On the cutter's overhead cable track, M6 screws pass right through hollow sections and would squeeze them flat. Design one part that prevents this in both places where it happens.

First place: three square arms, 35 mm between their inner walls. Second place: both ends of the C-shaped track, also 35 mm inside, where the screw lies across the path of the cable trolleys. There the part must also stop a trolley of 0.2 kg with its hanging lead. The walls have 6.6 mm holes, and each screw pulls with up to 5 kN. The part is slid in from the open end of the section before the screw is fitted. It sits indoors, among galvanised and stainless parts, and gets no paint. 1,000 a year.

Both sections are 35 mm inside, so one length serves all five places: a piece of stainless tube. At the full 35 mm it would have no play to slide in, and a piece sawn slightly long would jam, so it is 34.8 ± 0.1 mm long. The screw then draws the two walls together by 0.3 mm at most before both bear on the sleeve, and they stay all but flat.

The tube is 10 mm outside with a 1.5 mm wall. The 7 mm bore clears the M6 screw. The outside is 3.4 mm larger than the holes in the walls, so the sleeve cannot slip into them. Its section is π/4 × (10² − 7²) = 40 mm², and 5 kN presses it with 125 MPa, which 304 bears without yielding.

At the track's ends the sleeve makes a smooth round bar for the trolleys to run against, instead of the screw's thread. The screw inside backs it up. The tube needs only sawing square and deburring.

The model, in CadQuery:

```python
"""Crush sleeve. Takes a screw's pull across an arm or the festoon track; at the track's ends it stops the trolleys."""

import cadquery as cq

FESTOON = 40
FESTOON_WALL = 2.5
SLEEVE_D, SLEEVE_WALL, SLEEVE_L = 10, 1.5, FESTOON - 2 * FESTOON_WALL - 0.2  # sawn to ± 0.1, so that it always slides in

sleeve = (
    cq.Workplane("XY")
    .circle(SLEEVE_D / 2)
    .circle(SLEEVE_D / 2 - SLEEVE_WALL)
    .extrude(SLEEVE_L)
)

result = sleeve
```
